On a therapy glove's cuff, a small box joins five hose lines to five finger tubes. Design its lower half.

- Datum: middle of the underside, on the cuff; x toward the fingers, z up.
- Five couplers lie along x at y = 0, ±7.8 and ±15.6, z = 5.6. Each has a flange 7.2 mm across and 1.4 thick at x = 4, with a barb 6 mm long on either side of it.
- Finger tubes (6 mm) leave forward; hose lines (5 mm) leave backward and bend down from x = −6 at a 15 mm radius.
- The cover meets the base at z = 5.6, outline 27 x 55 mm, corners R3. It has 2.2 mm locating holes at (−8.3, ±24.5) and takes 2.2 mm screws at (−0.8, ±22.8), whose tips reach z = 0.7.
- The base is fixed to the cloth cuff within x −8 to 16 and y ±21.
- A tug on the hose reaches 26 N.
- Yearly need: 20,000.

Two 1.2 mm ribs stand 1.8 mm apart round the 1.4 mm flanges, so a 26 N tug goes into the ribs, about 5 N a coupler. A third rib has 4.5 mm notches that pinch the 5 mm hose lines behind their barbs.

At the rear wall, the bending hose has dropped 2 mm and would meet the 1.6 mm floor. A slot 38 mm wide through wall and floor lets it swing down.

Twelve 1.5 mm needle holes, in two rows between and beside the tube lines, sew the base to the cuff at about 2 N a hole. Two 1.8 mm pins locate the cover, and two bosses with 1.75 mm holes take the screws.

It is moulded in ABS and parted at the rim, through the tube axes, so the half-round notches draw straight out. The slot's edges lean 4° where steel shuts on steel.

The part in CadQuery (millimetres):

```python
"""Wrist box base."""

import math
import cadquery as cq

SHUT_OFF = 4  # degrees by which steel leans where it shuts on steel, and with it the edge of a slot
EYE_D = 1.5
BARB_L = 6
WRIST_BOX_L = 27
WRIST_BOX_W = 55
WRIST_BOX_WALL = 1.6
TUBE_Z = 5.6
TUBE_PITCH = 7.8
FINGER_TUBE_D = 6
HOSE_D = 5
COUPLER_X = 4
COUPLER_T = 1.4
HOSE_CLAMP_X = -4.2
HOSE_PINCH = 0.5
HOSE_BEND_X = -6
BOX_EYE_XS = (-6.9, 9.3)  # two rows of needle holes sew the base to the cuff
BOX_SCREWS = [(-0.8, y) for y in (-22.8, 22.8)]


def row(pitch, count=5):
    return [(k - (count - 1) / 2) * pitch for k in range(count)]


def post(x, y, root, tip, d, draft=0.6):
    """A boss, or the pin that cores one, from z = root to z = tip, where it measures d."""
    length = abs(tip - root)
    return cq.Workplane(
        obj=cq.Solid.makeCone(
            d / 2 + length * math.tan(math.radians(draft)),
            d / 2,
            length,
            cq.Vector(x, y, root),
            cq.Vector(0, 0, tip - root),
        )
    )


def rib(x0, x1, y0, y1, root, tip, draft=0.6):
    """A drafted block from z = root to z = tip, where it has the given outline."""
    grow = abs(tip - root) * math.tan(math.radians(draft))
    return (
        cq.Workplane("XY", origin=((x0 + x1) / 2, (y0 + y1) / 2, root))
        .rect(x1 - x0 + 2 * grow, y1 - y0 + 2 * grow)
        .workplane(offset=tip - root)
        .rect(x1 - x0, y1 - y0)
        .loft(ruled=True)
    )


def slab(length, width, radius, root, tip, draft=1):
    """A round-cornered block that measures length x width at z = root and narrows toward z = tip."""
    outline = cq.Sketch().rect(length, width).vertices().fillet(radius)
    return (
        cq.Workplane(cq.Plane((0, 0, root), (1, 0, 0), (0, 0, tip - root)))
        .placeSketch(outline)
        .extrude(abs(tip - root), taper=draft)
    )


def wrist_shell(outside):
    """Half of the wrist box, from the plane of the tubes to z = outside; its ribs trap the couplers' flanges and pinch the hose."""
    inside = outside - math.copysign(WRIST_BOX_WALL, outside - TUBE_Z)
    shell = (
        slab(WRIST_BOX_L, WRIST_BOX_W, 3, TUBE_Z, outside)
        .faces("<Z" if outside < TUBE_Z else ">Z")
        .edges()
        .fillet(1)
        .cut(slab(WRIST_BOX_L - 2 * WRIST_BOX_WALL, WRIST_BOX_W - 2 * WRIST_BOX_WALL, 1.4, TUBE_Z, inside))
    )
    for x in (*(COUPLER_X + side * (COUPLER_T / 2 + 0.8) for side in (-1, 1)), HOSE_CLAMP_X):
        shell = shell.union(rib(x - 0.6, x + 0.6, 1 - WRIST_BOX_W / 2, WRIST_BOX_W / 2 - 1, inside, TUBE_Z))

    # They pass the finger tubes and the hose through walls and ribs.
    steps = (
        (FINGER_TUBE_D + 0.3, COUPLER_X, WRIST_BOX_L),
        (FINGER_TUBE_D + 0.8, COUPLER_X + BARB_L, WRIST_BOX_L),
        (HOSE_D + 0.1, COUPLER_X, 0),
        (HOSE_D - HOSE_PINCH, 0, HOSE_BEND_X),
        (HOSE_D + 0.3, HOSE_BEND_X, -WRIST_BOX_L),
    )
    for d, x0, x1 in steps:
        shell = shell.cut(
            cq.Workplane("YZ", origin=(x0, 0, TUBE_Z))
            .pushPoints([(y, 0) for y in row(TUBE_PITCH)])
            .circle(d / 2)
            .extrude(x1 - x0)
        )
    return shell


def hose_slot():
    """The hose can swing down through it"""
    half = 2 * TUBE_PITCH + HOSE_D / 2 + 0.8
    return rib(-WRIST_BOX_L / 2 - 1, HOSE_BEND_X - 3, -half, half, TUBE_Z, 0, SHUT_OFF)


WRIST_PINS = [(-8.3, s * (WRIST_BOX_W / 2 - 3)) for s in (-1, 1)]

base = wrist_shell(0).cut(hose_slot())
for x, y in WRIST_PINS:
    base = base.union(post(x, y, 1, TUBE_Z, 3))
    base = base.union(post(x, y, TUBE_Z, TUBE_Z + 2, 1.8))
for x, y in BOX_SCREWS:
    base = base.union(post(x, y, 1, TUBE_Z, 6.4))
base = base.cut(cq.Workplane("XY").pushPoints(BOX_SCREWS).circle(1.75 / 2).extrude(TUBE_Z))
base = base.cut(
    cq.Workplane("XY")
    .pushPoints([(x, y) for x in BOX_EYE_XS for y in row(TUBE_PITCH, 6)])
    .circle(EYE_D / 2)
    .extrude(WRIST_BOX_WALL)
)

result = base
```
